The turning platform of our robot's arm is 6 mm plywood, thinned to 4 mm under the shoulder motor's bracket. On its own it flexes too much to keep the shoulder's worm in mesh. Please design a stiffener for its underside.

Origin is the turn axis, x rearward. Below sits an aluminium hub, 50 mm across, with M3 threads at 21 mm radius on both axes; a 6 mm shaft passes up the middle. Screws come down through the platform at (-36, ±45) and (-36, ±65) from two uprights, and at (36, 0) from the motor bracket. A stop post, 8 mm across, stands at (50, 0). A fixed ring, 88 mm across, lies 8 mm below the platform.

When the shoulder stalls, the bracket twists with 17 N m against the uprights. Ten a year.

Every loaded screw has to be tied to the hub by something stiffer than wood. I use 4 mm 6061-T6: by E × t³ it is about nine times as stiff as the thinned plywood, and it leaves 4 mm above the fixed ring.

The outline follows the load paths. A 52 mm disc covers the hub. Two arms, 18 mm wide, run to the inner upright screws and taper to 11 mm at the outer ones, and a tail reaches the bracket's screw. The tail ends 4.5 mm short of the stop post. Inner corners have 6 mm fillets.

The four hub holes are 3.4 mm clearance. The five outer ones are tapped M3, because a lock nut under the tail would fill the gap to the ring. The blank is laser-cut flat, then drilled and tapped in a jig. A 10 mm bore clears the shaft.

The model, in build123d:

```python
"""Foot plate."""

from functools import cache
from math import acos, atan2, cos, degrees, hypot, radians, sin
from build123d import *

SIDES = (-1, 1)
M3_CLEAR = 3.4
BRACKET_HOLES = (12, 27)  # behind the gearbox face
TURN_X = -138  # the turn axis
FOOT_PLATE_T, FOOT_PLATE_D, FOOT_PLATE_BORE, FOOT_PLATE_ARM_W, FOOT_PLATE_END_W, FOOT_PLATE_R = 4, 52, 10, 18, 11, 6
WORM_REACH = 44
SHOULDER_X = -174
SHOULDER_SETBACK = 1  # of the motor, so that the worm's nose clears the lowered arm
SHOULDER_FACE_X = SHOULDER_X + WORM_REACH + SHOULDER_SETBACK
FOOT_BOLTS_Y = (45, 65)


def polar(radius, angle):
    return radius * cos(radians(angle)), radius * sin(radians(angle))


def tapered_link(start, start_w, end, end_w):
    """Two round ends and the tangents between them."""
    heading, length = degrees(atan2(end[1] - start[1], end[0] - start[0])), hypot(end[0] - start[0], end[1] - start[1])
    flare = degrees(acos((start_w - end_w) / 2 / length))
    with BuildSketch() as link:
        with BuildLine():
            rims = [[Vector(*centre) + Vector(*polar(width / 2, heading + a)) for a in angles]
                    for centre, width, angles in ((start, start_w, (flare, 180, -flare)), (end, end_w, (-flare, 0, flare)))]
            for rim, other in zip(rims, rims[::-1]):
                ThreePointArc(*rim)
                Line(rim[2], other[0])
        make_face()
    return link.sketch


HUB_BOLTS = [polar(SHOULDER_FACE_X + BRACKET_HOLES[0] - TURN_X, a) for a in (0, 90, 180, 270)]  # the first also holds the motor's bracket
FOOT_BOLTS = [(SHOULDER_X, j * y) for j in SIDES for y in FOOT_BOLTS_Y]
FOOT_PLATE_HOLES = [(x - TURN_X, y) for x, y in (*FOOT_BOLTS, (SHOULDER_FACE_X + BRACKET_HOLES[1], 0))]  # the last holds the motor's bracket


@cache
def make_foot_plate():
    """It lies on the hub, with an arm under each upright's foot and a tail under the motor's bracket."""
    *feet, tail = FOOT_PLATE_HOLES
    knees, ends = feet[::2], feet[1::2]
    with BuildPart() as plate:
        with BuildSketch() as plan:
            Circle(FOOT_PLATE_D / 2)
            add(tapered_link((0, 0), FOOT_PLATE_D / 2, tail, FOOT_PLATE_END_W))
            for knee, end in zip(knees, ends):
                add(tapered_link((0, 0), FOOT_PLATE_ARM_W, knee, FOOT_PLATE_ARM_W))
                add(tapered_link(knee, FOOT_PLATE_ARM_W, end, FOOT_PLATE_END_W))
            roots = [v for v in plan.vertices() if hypot(v.X, v.Y) < FOOT_PLATE_D / 2 + 1]
            fillet(roots + [plan.vertices().sort_by_distance((x + FOOT_PLATE_ARM_W / 2, y))[0] for x, y in knees], FOOT_PLATE_R)
        extrude(amount=FOOT_PLATE_T)
        Hole(FOOT_PLATE_BORE / 2)
        with Locations(*HUB_BOLTS):
            Hole(M3_CLEAR / 2)
        with Locations(*FOOT_PLATE_HOLES):
            Hole(1.5)  # M3
    return plate.part


result = make_foot_plate()
```
